Two identical pistons, half a turn apart, drive one pinion in a quarter-turn air actuator. Design the piston with its rack; 12,000 a year.

Datum: pinion axis crossing the cylinder axis, piston fully in.

- Cylinder: 63 mm bore, ending 60 mm out; the cap beyond is hollow, 15 deep, 50 wide. Stroke 18.85 outward; adjustment can add 1.05 at either end, inward as well as outward.
- Pinion: module 2, 12 teeth, 20°, 26 mm wide, centred. The rack's reference line lies 12.6 mm from the pinion axis.
- The other piston's rack reaches 24.5 mm out on the opposite side.
- A cam turns from 16 mm above the cylinder axis upwards.
- O-ring 57.5 × 3; guide band 1.4 thick, 3.8 wide.
- A 16 mm long plastic pad, centred 12 mm past the pinion axis, backs the rack against the bore. Its seat is 28.5 mm from the cylinder axis; its lips straddle up to 7.4 mm.

Air: 8 bar, either side.

Head and rack are one A380 die casting, with teeth cast to size; only the head's outside and grooves are turned.

- **Teeth:** 8 bar gives 2,494 N. On one tooth tip, 4.5 mm above a root 4.76 mm thick and 25 mm wide, that bends it to about 119 MPa. Roots are rounded R0.8, with 5.4 mm of metal below them.
- **Rack:** a tee, whose rib stiffens it and fits between the pad's lips; the rib is 6.5 mm thick at the free end. It flares into the head and tapers toward its free end for draft.
- **Head:** it starts 27 mm out, 2.5 mm clear of the other rack; with both pistons adjusted fully inward, 0.4 mm is left. Play in the teeth lets the air push each piston 0.15 mm further, which leaves 0.1 mm, and casting tolerance can use that up: the die must sink the head's inner face by 0.5 mm where the other rack's end comes. At full stroke and adjustment the ring's groove ends 57.7 mm out, still inside the bore.
- **Grooves:** 57.9 mm diameter squeezes the O-ring by 15%. The band's groove is 60 mm diameter and 4 mm wide.
- **Hollows:** the head is hollow behind, round a hollow boss, and four tapered cores thin the rack's root, so that the walls stay even.

The model, in CadQuery:

```python
"""Piston."""

import math
import cadquery as cq

MODULE, TEETH, SHIFT, PRESSURE_ANGLE, BACKLASH, GEAR_W = 2, 12, 0.3, 20, 0.1, 26
PITCH, PITCH_R = math.pi * MODULE, MODULE * TEETH / 2
RACK_Y = PITCH_R + SHIFT * MODULE
PISTON_D, HEAD_IN, HEAD_OUT, BOSS_END, RACK_ROOT, RACK_END, RACK_GAPS = 62.5, 27, 39.5, 51, 16, -24.5, 7
BAND_GROOVE, RING_GROOVE = (60, 28.5, 32.5), (57.9, 34.2, 37.8)  # diameter, from, to
HEAD_BACK, RIB_W = HEAD_IN + 6.8, 6.5
TOOTH_FILLET = 0.4 * MODULE  # at the roots of the rack's teeth
RACK_BACK = [(-20.5, GEAR_W / 2 - 0.5), (-21, RIB_W / 2 + 1.5), (-22.5, RIB_W / 2), (-29.8, RIB_W / 2)]  # y, z
ROOT_CORES = [(-15, -7), (-16, 0), (-15, 7), (-23.2, 0)]  # hollow the rack's root
SHOE_X = -12
SHOE_L = 16
SHOE_Y = -28.5


def turned(profile, y=0, z=0):
    """Revolves a closed outline of (radius, place along the axis) about the line along x through y, z."""
    return (
        cq.Workplane("XY", origin=(0, y, z))
        .polyline([(x, r) for r, x in profile])
        .close()
        .revolve(360, (0, 0, 0), (1, 0, 0))
    )


def groove(d, start, end):
    return cq.Workplane("YZ", origin=(start, 0, 0)).circle(d / 2 + 4).circle(d / 2).extrude(end - start)


def piston_casting():
    r, slope = PISTON_D / 2, math.tan(math.radians(PRESSURE_ANGLE))
    flank = [(PITCH / 4 + BACKLASH + h * slope, h) for h in (-1.25 * MODULE, 1.25 * MODULE)]  # cast to size, with twice the pinion's backlash

    head = turned([(0, HEAD_IN), (r, HEAD_IN), (r, HEAD_OUT), (26.3, HEAD_OUT), (26, HEAD_BACK), (11.5, HEAD_BACK),
                   (11, BOSS_END), (7.5, BOSS_END), (6.5, HEAD_BACK), (0, HEAD_BACK)])  # head, hollow behind, with a hollow boss
    head = (
        head.edges("%CIRCLE")
        .edges(cq.selectors.BoxSelector((HEAD_BACK - 1, -r, -r), (HEAD_BACK + 1, r, r)))
        .fillet(1.5)
    )

    sections = []
    for x, draft, flare in ((HEAD_IN, 0.8, 2), (HEAD_IN - 3, 0.75, 0.3), (RACK_ROOT, 0.6, 0), (RACK_END, 0, 0)):  # the rack is a tee that flares into the head
        (back, side), *rib = [(y - draft, z + draft) for y, z in RACK_BACK]
        half = [(MODULE - RACK_Y + flare, side + flare), (back, side + flare), *rib]
        outline = half + [(y, -z) for y, z in half[::-1]]
        sections.append(cq.Wire.makePolygon([cq.Vector(x, y, z) for y, z in outline], close=True))
    body = head.union(cq.Workplane(obj=cq.Solid.makeLoft(sections, True)))

    for y, z in ROOT_CORES:
        body = body.cut(turned([(0, HEAD_BACK + 2), (2.5, HEAD_BACK + 2), (1.7, HEAD_IN - 7), (0, HEAD_IN - 8)], y, z))

    outline = flank + [(-x, y) for x, y in flank[::-1]]
    gap_sketch = cq.Sketch().polygon(outline + outline[:1]).vertices("<Y").fillet(TOOTH_FILLET)
    gap = cq.Workplane("XY").placeSketch(gap_sketch).extrude(GEAR_W, both=True)
    for i in range(RACK_GAPS):
        body = body.cut(gap.translate(((i - (RACK_GAPS - 1) / 2 - 1) * PITCH, -RACK_Y, 0)))

    # seat for the back pad
    seat = cq.Workplane("XY", origin=(SHOE_X, SHOE_Y - 5, 0)).box(SHOE_L + 0.2, 5, GEAR_W, centered=(True, False, True))
    return body.cut(seat)


result = piston_casting().cut(groove(*BAND_GROOVE)).cut(groove(*RING_GROOVE))
```
